A small worm gear sits in a robot's wrist, behind an opening in the housing's front. The opening needs a lid that keeps the grease in. Positions are from the swivel axis, which runs across the wrist, 19.5 mm behind the front face.
- Opening: 14 wide and 42 high, with a wider part 21.4 × 27, both centred on the axis.
- Front face: 32 wide, from 25 below the axis to 30 above it, with four M3 threads on a 24 × 36 grid centred on the axis.
- A rubber gasket, 0.85 thick when pressed, lies between.
- Swinging arms pass 16.5 mm to each side of the middle, and a flange sweeps round the axis at 42 mm.
- No pressure; dust outside. 60 a year.

A flat plate is enough, cut by laser from 3 mm sheet of 5052 and anodised black. It covers the housing's face to within 2 mm of the top, 32 × 53 with 2 mm corners, and stays 0.5 mm inside the swinging arms.

The front ends 19.5 + 0.85 + 3 = 23.35 mm from the swivel axis. Its upper corners are then √(23.35² + 28²) = 36.5 mm away, and the flange at 42 clears them.

Cap heads, 3 mm high, would clear the flange too: they would reach √(26.35² + 20.75²) = 33.5 mm from the axis. Sunk heads leave a smoother front, where less dust settles, so the holes are countersunk for M3. The sinks are 1.7 deep, which leaves 1.3 mm of sheet under each head and sets the thickness. They end only 0.6 mm from the side edges, because the housing's threads lie that far out. The sheet overlaps the opening by at least 4 mm all round, for the gasket.

The model, in FreeCAD:

```python
"""Wrist cover, drawn lying on its back.

y counts up from the swivel axis; z = 0 is the gasket's side, 20.35 in front of that axis.
SWIVEL_H, WRIST_LOW and COVER_TOP are heights from a line 74 above the axis.
"""

import FreeCAD as App
import Part
from FreeCAD import Vector

CLEAR = {3: 3.4, 4: 4.5, 5: 5.5, 6: 6.6, 8: 9, 10: 11, 12: 13.5, 16: 17.5}
SINK = {3: 6.72, 4: 8.96}  # ISO 10642 heads
SWIVEL_H = -74
WRIST_HALF = 16
WRIST_LOW = -99
COVER_T = 3
COVER_TOP = -46
COVER_SCREWS = (24, 36)


def countersunk(m, depth, at):
    sink = (SINK[m] - CLEAR[m]) / 2
    head = Part.makeCone(CLEAR[m] / 2, SINK[m] / 2, sink, at - Vector(0, 0, sink))
    shank = Part.makeCylinder(CLEAR[m] / 2, depth - sink, at - Vector(0, 0, depth))
    return head.fuse(shank)


cover = Part.makeBox(
    2 * WRIST_HALF,
    COVER_TOP - WRIST_LOW,
    COVER_T,
    Vector(-WRIST_HALF, WRIST_LOW - SWIVEL_H, 0),
)
corners = [e for e in cover.Edges if e.BoundBox.ZLength > COVER_T / 2]
cover = cover.makeFillet(2, corners)

for x in (-COVER_SCREWS[0] / 2, COVER_SCREWS[0] / 2):
    for y in (-COVER_SCREWS[1] / 2, COVER_SCREWS[1] / 2):
        cover = cover.cut(countersunk(3, COVER_T, Vector(x, y, COVER_T)))

result = cover
Part.show(result)
```
